An incubator's outlet pipe has a round damper disc in it, and this shaft carries and turns the disc. Take the pipe's axis as zero and measure along the shaft.

- Pipe: 50 mm outside, 47 mm bore. It will be cross-drilled to suit the shaft, which turns directly in both walls.
- Disc: 45 mm across, 1 mm thick, with two 3.4 mm holes 24 mm apart on its diameter, for M3 x 6 screws.
- Drive: a geared motor with a 5 mm shaft that has two flats, 3 mm apart. Its tip is at 36.5 mm, and the motor's mounting plate begins at 45 mm.
- Travel is 90 degrees, against air only. The disc must not slip on the motor's shaft.
- Air gets to the pipe through slots of 650 mm² in all, so the open damper should leave clearly more than that.

The air is moist and up to 80 °C. We build 3,000 a year.

A 12 mm bar is thick for such a small load, but the threads need it. A flat milled 1 mm above the axis seats the disc near the middle of the pipe and leaves 7 mm of metal below for the two M3 screws. At the motor's end, a 5.1 mm bore leaves a 3.4 mm wall, enough thread for an M3 set screw that bears on the motor shaft's flat.

The bar blocks at most 12 x 47 = 564 of the pipe's 1,735 mm². Over 1,150 stay open, well above the slots' 650.

The flat is 46 mm long and stops 0.5 mm short of each pipe wall, so full round bar turns in the holes. The shaft runs from 28 mm on one side to 43.5 on the other, 1.5 mm short of the motor's plate. The bore is 10 mm deep and takes 7 mm of the motor's shaft.

Stainless 303 resists the moist air and cuts freely, which suits a part that is all flats, bores and threads.

CAD program (CadQuery, mm):

```python
"""Flap shaft."""

import cadquery as cq

STUB_D = 50
MOTOR_X = 46.5
FLAP_ROD, FLAP_SPAN, FLAP_FLAT, FLAP_SET, BLADE_D = 12, (-STUB_D / 2 - 3, MOTOR_X - 3), 1, MOTOR_X - 7, 45
BOTH = (-1, 1)

BLADE_SCREWS = [(0, s * 12) for s in BOTH]

(start, end), r = FLAP_SPAN, FLAP_ROD / 2

shaft = (
    cq.Workplane("XZ")
    .polyline([(0, start), (r, start), (r, end), (2.55, end), (2.55, end - 10), (0, end - 11.5)])
    .close()
    .revolve(360, (0, 0), (0, 1))
)
flat = cq.Workplane("XY", origin=(0, FLAP_FLAT, 0)).box(
    FLAP_ROD, r, BLADE_D + 1, centered=(True, False, True)
)
blade_holes = cq.Workplane("XZ").pushPoints(BLADE_SCREWS).circle(3 / 2).extrude(8, both=True)
set_hole = cq.Workplane("XZ").center(0, FLAP_SET).circle(3 / 2).extrude(-2 * r)

result = shaft.cut(flat).cut(blade_holes).cut(set_hole)
```
